Six rollers in a small tube pump press two silicone tubes shut against a curved track. Each turns on a fixed 3 mm steel pin, 15.5 mm from the pump's axis, between two discs 14 mm apart. The track's radius is 22.3 mm. The tubes are 4 mm outside and 1.2 mm inside, and run 3.7 and 10.3 mm from the rear disc; their two walls should be squeezed by 15 to 20%. The rotor makes 120 rpm and a roller carries about 20 N, an estimate. No oil may come near the tubes. At six a pump we need 1,800 a year.

Running dry on steel pins decides the material: acetal, turned, reamed and parted off in one set-up, with no separate bush.

The tube's two walls are 2 x 1.4 = 2.8 mm. A roller of 9 mm leaves 22.3 - 15.5 - 4.5 = 2.3 mm, which squeezes them by 18%.

A length of 13.6 mm leaves 0.4 mm of end play between the discs and still carries both flattened tubes, each about 5 mm wide. The ends have 0.3 mm chamfers, so no sharp edge meets a tube that wanders.

The bore is 3.06 mm for free running. On 3 x 13.6 mm the 20 N gives 0.5 MPa. The roller turns at about 120 x 20 / 4.5 = 530 rpm, or 0.08 m/s on the pin, which is light duty for dry acetal.

CAD program (FreeCAD, mm):

```python
"""Pump roller."""

import FreeCAD as App
import Part
from FreeCAD import Vector

ROLLER_D = 9
ROLLER_LONG = 13.6
ROLLER_PIN = (3, 20)


def turned(profile):
    """A section of (diameter, z) revolved about z."""
    points = [Vector(d / 2, 0, z) for d, z in profile]
    section = Part.Face(Part.makePolygon(points + points[:1]))
    return section.revolve(Vector(0, 0, 0), Vector(0, 0, 1), 360)


def chamfered(d, low, high, c=0.5):
    return [(d - 2 * c, low), (d, low + c), (d, high - c), (d - 2 * c, high)]


def bored(section, d):
    return [(d, section[0][1]), *section, (d, section[-1][1])]


ROLLER_BORE = ROLLER_PIN[0] + 0.06
ROLLER_SECTION = chamfered(ROLLER_D, 0, ROLLER_LONG, 0.3)

roller = turned(bored(ROLLER_SECTION, ROLLER_BORE))

result = roller
Part.show(result)
```
